- Needed: 120 a year, two on each lifting arm, on opposite sides of a round steel post.
- One holds an air reservoir of 8.5 kg, centred 160 mm out from the mounting plane. The other holds a valve cabinet of about 12 kg, centred 120 mm out. One part must serve both.
- Datum: the post's axis, and the platform that it stands on as z = 0.
- Post: 200 mm outside diameter, 595 mm high, with a bolted flange on top.
- Platform: held down by M16 cap screws on a radius of 136 mm. At each mounting plane two of their heads, 24 mm across, stand 52 mm either side of centre and only 3.6 mm in front of the plane.
- Mounting plane: flat, 110 mm from the axis.
- Both units use M8 bolts at 45 mm either side of centre, at z = 255 and 530. They are fitted from outside, and nobody can reach behind.
- A small valve beside the reservoir uses two M5 screws, 15 mm either side of centre at z = 305.
- Indoors; the arm swings and stops gently.

A flat face has to stand off a round post, so I fold a U from 5 mm S235, 140 mm wide and 560 mm long. That passes the top bolts by 30 mm and stays 35 mm below the post's top.

The sides are 34 mm deep overall. At that depth their inner edges just touch the 200 mm tube, while the outer edges stand about 4.6 mm clear. This leaves a natural groove for the weld along each side. The foot is welded to the platform, except for 25 mm of its front edge at each of the two near screw heads. Only 3.6 mm is free there, and a bead with 5 mm legs would keep the heads from seating.

The load is small: 8.5 kg at 160 mm, over bolts 275 mm apart, pulls the upper pair with about 50 N. Access decides the holes. The four M8 places are 9 mm clearance holes, with room behind for weld nuts before the channel closes against the post. The nuts must be a kind without a centring collar, such as square ones, each held by a bolt while it is welded: the collar of the common hexagonal M8 weld nut is 10.5 mm across and doesn't enter a 9 mm hole. The two M5 holes are tapped straight into the 5 mm wall. Every channel gets all six holes, so there is only one part to make.

CAD program (build123d, mm):

```python
"""Post channel. Its back carries the reservoir on one side of the post and the cabinet on the other.
Drawn lying on its back: y is the height over the platform, and z runs from the mounting plane (z = 0) to the post's axis (z = 110)."""

from math import sqrt
from build123d import *

CLEAR = {4: 4.5, 5: 5.5, 6: 6.6, 8: 9, 10: 11, 12: 13.5, 16: 17.5, 20: 24}
COLUMN_D = 200
CHANNEL_W, CHANNEL_OUT, CHANNEL_T, CHANNEL_H = 140, 110, 5, 560
STRAP_X, STRAP_Z, CHECK_Z = 45, (255, 530), 305
VALVE_SCREW = 15
CHANNEL_DEPTH = CHANNEL_OUT - sqrt((COLUMN_D / 2) ** 2 - (CHANNEL_W / 2 - CHANNEL_T) ** 2)


def both_ways(angles):
    return [way * a for a in angles for way in (1, -1)]


def through(d, points):
    """Holes right through a flat piece."""
    with Locations(*points):
        Hole(d / 2)


def folded_section(plane, width, depth, t):
    """A U folded at an inner radius of one thickness, its back on the plane's x axis."""
    with BuildSketch(plane) as sketch:
        with Locations((0, depth)):
            RectangleRounded(width, 2 * depth, 2 * t)
            RectangleRounded(width - 2 * t, 2 * depth - 2 * t, t, mode=Mode.SUBTRACT)
            Rectangle(2 * width, 2 * depth, align=(Align.CENTER, Align.MIN), mode=Mode.SUBTRACT)
    return sketch.sketch


STRAP_SCREWS = [(x, z) for x in both_ways([STRAP_X]) for z in STRAP_Z]

with BuildPart() as part:
    extrude(folded_section(Plane.XZ, CHANNEL_W, CHANNEL_DEPTH, CHANNEL_T), amount=-CHANNEL_H)
    through(CLEAR[8], STRAP_SCREWS)
    through(5, [(x, CHECK_Z) for x in both_ways([VALVE_SCREW])])

result = part.part
```
